- Four short posts carry a rover's instrument frame above its deck.
- Below: an aluminium deck, 4.76 mm thick, with a 9 mm hole on the post's axis. It is reached from underneath.
- Above: the underside of a 30 mm wide frame rail, 41.2 mm over the deck. The rail has an 8 mm T-slot along its middle.
- Corner brackets for 30 mm profile, each with an M6 slot nut, must fit on the post's front and rear faces, up against the rail.
- Load: people lift the whole rover by this frame; allow 320 N of pull on one post.
- Outdoors, dusty.
- 12 a year.

The brackets need a T-slot on two faces, and the rail above is slotted profile. A length of 30 x 30 mm profile in 6063 gives both slots without machining and lines up with the rail.

It is sawn to 41.2 mm, so the rail rests on its end; in a lift the two brackets carry 160 N each. The profile's 6.8 mm core is the tapping size for M8. I tap it 18 mm deep at the lower end, and an M8 x 20 screw through the deck engages by 15 mm, nearly twice its diameter. That is ample for 320 N of pull.

The upper end stays as sawn, since the brackets do the joining. There is nothing else to machine.

CAD program (build123d, mm):

```python
"""Frame post."""

from build123d import *

PLATE = 4.76
TUB_Z = (235, 374)
DECK_TOP = TUB_Z[1] + PLATE
BIG, SMALL = 30, 20
SLOTS = {BIG: dict(mouth=8.2, lip=2.1, room=16.5, cheek=5.3, floor=9, core=6.8), SMALL: dict(mouth=6.2, lip=1.6, room=11, cheek=3.6, floor=6, core=4.2)}
FRAME_TOP = 450


def corners(dx, dy):
    return [(sx * dx / 2, sy * dy / 2) for sx in (-1, 1) for sy in (-1, 1)]


def profile_section(size):
    """Outline and bores of a slotted profile."""
    s, h, r = SLOTS[size], size / 2, size / 20
    half = [(h - s["floor"], s["room"] / 2 - s["floor"] + s["cheek"]), (h - s["cheek"], s["room"] / 2), (h - s["lip"], s["room"] / 2),
            (h - s["lip"], s["mouth"] / 2), (h, s["mouth"] / 2), (h, h - r)]
    face = [(x, -y) for x, y in half[::-1]] + half + [(h - 0.3 * r, h - 0.3 * r)]
    outline = [p for turn in (lambda x, y: (x, y), lambda x, y: (-y, x), lambda x, y: (-x, -y), lambda x, y: (y, -x)) for p in (turn(*q) for q in face)]
    return outline, [(s["core"], 0, 0)] + [(3.4, x, y) for x, y in corners(23.2, 23.2) if size == BIG]


END_THREAD = {BIG: (8, 18), SMALL: (5, 12)}
size = BIG
length = FRAME_TOP - BIG - DECK_TOP
tapped_ends = [0]

outline, bores = profile_section(size)
with BuildPart() as part:
    with BuildSketch():
        Polygon(*outline, align=None)
        for d, x, y in bores:
            with Locations((x, y)):
                Circle(d / 2, mode=Mode.SUBTRACT)
    extrude(amount=length)
    for end in tapped_ends:
        with Locations((0, 0, end * length)):
            Hole(END_THREAD[size][0] / 2, END_THREAD[size][1])

result = part.part
```
